When the grab shuts, neighbouring shells must stop against each other along their edges. This bar stiffens the left edge of a shell and provides that stop.

Datum: the bowl's centre line and the seam plane between two shells. The bar lies on the outside of the skin, whose outer face starts 25 mm from the centre line, climbs at 11.5 degrees for 1,200 mm, then curves at 1,100 mm radius to 84 degrees. It runs from the spine's side, 120 mm off the shell's middle plane and 30 degrees from the seam, up to the rim. Stiffeners end 80 mm from the seam plane at the middle of their width, but their ends lean, and on the curve their feet come as near as 71 mm.

The push between two shells is about 30 kN. Away from the stop, keep each edge 4 mm back from the seam plane, since weldments stray. We build 120 a year.

If the whole edge were the stop, the highest spot of a 2.4 m weldment would take the load. So I confine contact to one land 200 mm long, between 900 and 1,100 mm up the slope. That stretch is straight, so a grinder can dress it at the trial closing. It reaches to within 0.05 mm of the seam plane, and short 45 degree ramps lead back to the 4 mm gap.

The bar is 12 mm S355. On the land, 30 kN over 200 × 12 mm is 12.5 MPa, so it won't hammer flat quickly. It reaches 70 mm in from the seam plane, which leaves 10 mm for the weld at the middle of each stiffener, but only 1 mm at the nearest feet. So the bar must be tacked on before the stiffeners' ends are welded, and at those feet one weld joins both to the skin.

It is laser-cut in the flat, land included, and rolled to the skin's curve. The lower end is cut on the slant to meet the spine.

The part in build123d (millimetres):

```python
"""Left edge bar."""

import math
from functools import cache
from build123d import *

def sin(degrees):
    return math.sin(math.radians(degrees))


def cos(degrees):
    return math.cos(math.radians(degrees))


def way(degrees):
    """The unit vector at that angle in a sketch."""
    return Vector(cos(degrees), sin(degrees))


def turned(point, degrees):
    return Vector(point).rotate(Axis.Z, degrees)


def meet(point, heading, other, other_heading):
    """Where two lines of a sketch cross."""
    across = way(other_heading + 90)
    return point + way(heading) * ((other - point).dot(across) / way(heading).dot(across))


LIMBS = 6
SECTOR = 360 / LIMBS
BUTT_GAP = 0.1  # where two flat plates butt
BOWL_START = Vector(25, 0)
BOWL_SLOPE = 11.5
BOWL_FLAT = 1200
BOWL_R = 1100
RIM_SLOPE = 84
CREASE = SECTOR / 4  # a centre facet and two half facets: the six shells shut to a twelve-sided bowl
SEAM_GAP = 4  # a side: shut, the points and edges stay apart, whatever the weldments stray
LAND_FROM, LAND_LENGTH, LAND_GAP = 900, 200, 0.05  # the shut stop: a land on the straight of each edge bar, dressed at the trial closing until all six pairs bear
EDGE_BAR_W, EDGE_BAR_T = 70, 12
ARM_W = 240
UPRIGHT = Plane.XZ.location  # stands a flat piece up: its Y becomes Z, its thickness runs to -Y
FAR = 6000


def course(start, heading, *legs, left=0):
    """The edges of a line of straights (length) and arcs (radius, turn), or of its parallel on the left."""
    at, edges = Vector(start) + way(heading + 90) * left, []
    for leg in legs:
        if isinstance(leg, tuple):
            radius, turn = leg
            arm = way(heading + 90) * (math.copysign(radius, turn) - left)
            middle, end = (at + arm - turned(arm, part * turn) for part in (0.5, 1))
            edges.append(Edge.make_three_point_arc(at, middle, end))
            heading += turn
        else:
            end = at + way(heading) * leg
            edges.append(Edge.make_line(at, end))
        at = end
    return edges


def formed(line, thickness, outline, left=0):
    """A plate formed to a line and trimmed where it leaves the solid outline, with edges square to the plate; the metal lies right of the line."""
    edges = [Pos(0, -FAR / 2) * UPRIGHT * edge for edge in course(*line, left=left)]
    faces = [face for edge in edges for face in (Face.extrude(edge, (0, FAR, 0)) & outline or Compound()).faces()]
    skin = Shell(faces)
    for depth in (thickness, -thickness):
        plate = Solid.thicken(skin, depth)
        beside = [Pos(0, face.center().Y) * UPRIGHT * edge for face in faces[:1] for edge in course(*line, left=left - thickness / 2)]
        if any(plate.is_inside(edge @ (k / 10)) for edge in beside for k in range(1, 10)):
            return plate


def prism(*corners):
    """A tall solid over an outline in plan."""
    return Solid.extrude(Pos(0, 0, -FAR / 2) * Face(Wire.make_polygon(corners)), (0, 0, FAR))


BOWL_LINE = (BOWL_START, BOWL_SLOPE, BOWL_FLAT, (BOWL_R, RIM_SLOPE - BOWL_SLOPE))  # the outside of the skin
RIM = course(*BOWL_LINE)[-1] @ 1
BOWL_END = RIM.X + 300


def on_skin(distance):
    """The point on the outside of the skin that far from the bowl's point."""
    return Wire(course(*BOWL_LINE)).position_at(distance, position_mode=PositionMode.LENGTH)


def wing_facet(gap, width=None):
    """In the wing's own plan: from the seam, which is its X axis, to the crease, and to the side of the spine. With a width: the edge bar, and its land."""
    spine, seam = turned((0, ARM_W / 2 + BUTT_GAP), -SECTOR / 2), Vector(0, -SEAM_GAP)
    inner, heading = (Vector(0, -width), 0) if width else (way(90 - CREASE) * gap, -CREASE)
    end, near, far = Vector(BOWL_END, 0), on_skin(LAND_FROM).X, on_skin(LAND_FROM + LAND_LENGTH).X
    land = [(far + SEAM_GAP, -SEAM_GAP), (far, -LAND_GAP), (near, -LAND_GAP), (near - SEAM_GAP, -SEAM_GAP)] if width else []
    return prism(meet(spine, -SECTOR / 2, seam, 0), meet(spine, -SECTOR / 2, inner, heading), meet(inner, heading, end, 90), seam + end, *land)


@cache
def make_right_edge_bar():
    with BuildPart() as bar:
        add(formed(BOWL_LINE, EDGE_BAR_T, wing_facet(0, EDGE_BAR_W)))
    return bar.part


right_hand = make_right_edge_bar()

with BuildPart() as piece:
    add(mirror(right_hand, Plane.XZ, mode=Mode.PRIVATE))

result = piece.part
```
